The rotor core of a small servo motor is a 28 mm stack of identical sheets, and this is the sheet. It sits on a 16 mm shaft with a groove 3 mm wide whose floor lies 7.05 mm from the axis, and it must pass on its share of 1.5 N m. Around it lie sixteen bonded arc magnets, each 39 degrees wide and 2.5 mm thick, with an outside diameter of 26.6 mm. They stand in two rows of eight, one on each half of the stack, and the rows must be 7.5 degrees apart to reduce cogging. The magnets are placed by hand and need something to locate them. With 56 sheets of 0.5 mm in a motor, 224,000 are needed a year.

At 224,000 a year a compound die pays, and cutting bore and outline in one stroke keeps them concentric. The sheet is M400-50A electrical steel, 0.5 mm thick.

The outside is 21.55 mm, which leaves 0.05 mm on the diameter for the magnets' adhesive. Eight ribs, 0.9 mm wide and 0.8 mm high, stand in the 6 degree gaps between the magnets, so they are spaced without a jig.

The ribs are set 3.75 degrees off the driving tab. When the rear half of the stack is turned over, its ribs lie 3.75 degrees to the other side, which gives the 7.5 degree step from one die.

The 16.05 mm bore leaves room for a bond to the shaft. The tab is 2.96 mm wide for the 3 mm groove and ends 0.1 mm above its floor.

CAD program (FreeCAD, mm):

```python
"""Rotor lamination."""

import math
import FreeCAD as App
import Part
from FreeCAD import Vector

SLIP = 0.04
BOND = 0.05
SHEET = 0.5
SLOTS, POLES = 12, 8
STATOR_BORE, AIR_GAP = 28, 0.5
BANDAGE = 0.2
MAGNET_T = 2.5
SKEW = 180 / math.lcm(SLOTS, POLES)  # two rows of magnets, half a cogging period apart, leave about 2 % of the rated torque as cogging
ROTOR_D = STATOR_BORE - 2 * AIR_GAP
MAGNET_OD = ROTOR_D - 2 * BANDAGE
ROTOR_CORE_D = MAGNET_OD - 2 * MAGNET_T - BOND
RIB_W, RIB_H = 0.9, 0.8
CORE_SEAT = 16
TAB_W = 3
TAB_DEPTH = 1

ORIGIN, Z = Vector(0, 0, 0), Vector(0, 0, 1)


def rounded_plate(x, length, width, radius):
    plate = Part.makeBox(length, width, SHEET, Vector(x - length / 2, -width / 2, 0))
    corners = [e for e in plate.Edges if e.BoundBox.ZLength > SHEET / 2]
    return plate.makeFillet(radius, corners)


lamination = Part.makeCylinder(ROTOR_CORE_D / 2, SHEET)

# ribs that space the magnets; the rear half of the stack is turned over, which gives the skew
rib = rounded_plate(ROTOR_CORE_D / 2, 2 * RIB_H, RIB_W, 0.25)
ribs = [rib.rotated(ORIGIN, Z, i * 360 / POLES) for i in range(POLES)]
lamination = lamination.multiFuse(ribs).removeSplitter()
lamination.rotate(ORIGIN, Z, SKEW / 2)

lamination = lamination.cut(Part.makeCylinder((CORE_SEAT + BOND) / 2, SHEET))

# driving tab
tab = rounded_plate(CORE_SEAT / 2 + 0.15, 2 * TAB_DEPTH, TAB_W - SLIP, 0.3)
lamination = lamination.fuse(tab).removeSplitter()

result = lamination
Part.show(result)
```
